Cover sheets on a mower's cage need fixing points. There are 18 on each machine, so 1,080 a year, and it should be one piece for all of them.

The cage is of steel tube, 38 mm in diameter. Measured from the tube's surface, the edge of a cover starts at 5 mm and its screw hole is at 19 mm. The covers are 2 mm thick and lie flat on the fixing point. Screws are M6 x 10, and only the outside can be reached once a cover is on.

A person who leans on a cover may put 300 N on one point. The covers come off for service often, with dirty hands and in the rain. The cage is powder-coated after it is complete.

Since nobody can hold a nut behind the cover, the thread must be in the piece itself. I make it from 6 mm S235. An M6 x 10 screw through a 2 mm cover then engages the whole 6 mm, one diameter.

It is a flat tab, 30 mm wide and 34 mm long, welded to the tube by its straight edge. On a 38 mm tube the gap at the tab's faces is only 0.2 mm, so the edge needs no shaping.

A cover that someone leans on bends inward and bears on the tab's free end, beyond the screw. With 300 N at 34 mm, the root sees 10.2 Nm, or 57 MPa in a section of 30 x 6 mm. That is a quarter of the 235 MPa at which S235 yields.

The free corners have 8 mm radii, so they don't catch hands or sleeves. The blank is laser-cut, then drilled and tapped. The thread is masked from the powder, or the screws would not go in.

The model, in build123d:

```python
"""Tapped tab."""

import math
from build123d import *

TAB_L, TAB_W, TAB_T, TAB_HOLE = 34, 30, 6, 19


def rounded(points, closed=True):
    """Lines through the points (Vector, radius), with an arc at each corner that has a radius."""
    corners = []
    for k, (p, r) in enumerate(points):
        if not r:
            corners.append((p, None, p))
            continue
        a, b = (points[k - 1][0] - p).normalized(), (points[(k + 1) % len(points)][0] - p).normalized()
        half = math.radians(a.get_angle(b)) / 2
        corners.append((p + a * (r / math.tan(half)), p + (a + b).normalized() * (r / math.sin(half) - r), p + b * (r / math.tan(half))))
    edges = []
    for k, (start, middle, end) in enumerate(corners):
        if middle is not None:
            edges.append(Edge.make_three_point_arc(start, middle, end))
        following = corners[(k + 1) % len(corners)][0]
        if (closed or k < len(corners) - 1) and (following - end).length > 1e-6:
            edges.append(Edge.make_line(end, following))
    return Wire(edges)


def upward(face):
    return face if face.normal_at().Z > 0 else -face


def outline(*points):
    """A face through corners (x, y) or (x, y, radius)."""
    return upward(Face(rounded([(Vector(p[0], p[1]), p[2] if len(p) > 2 else 0) for p in points])))


def holes(d, *points):
    with Locations(*[(p[0], p[1]) for p in points]):
        Circle(d / 2, mode=Mode.SUBTRACT)


hole = 6

with BuildPart() as part:
    with BuildSketch():
        add(outline((0, -TAB_W / 2), (TAB_L, -TAB_W / 2, 8), (TAB_L, TAB_W / 2, 8), (0, TAB_W / 2)))
        holes(hole, (TAB_HOLE, 0))
    extrude(amount=TAB_T / 2, both=True)

result = part.part
```
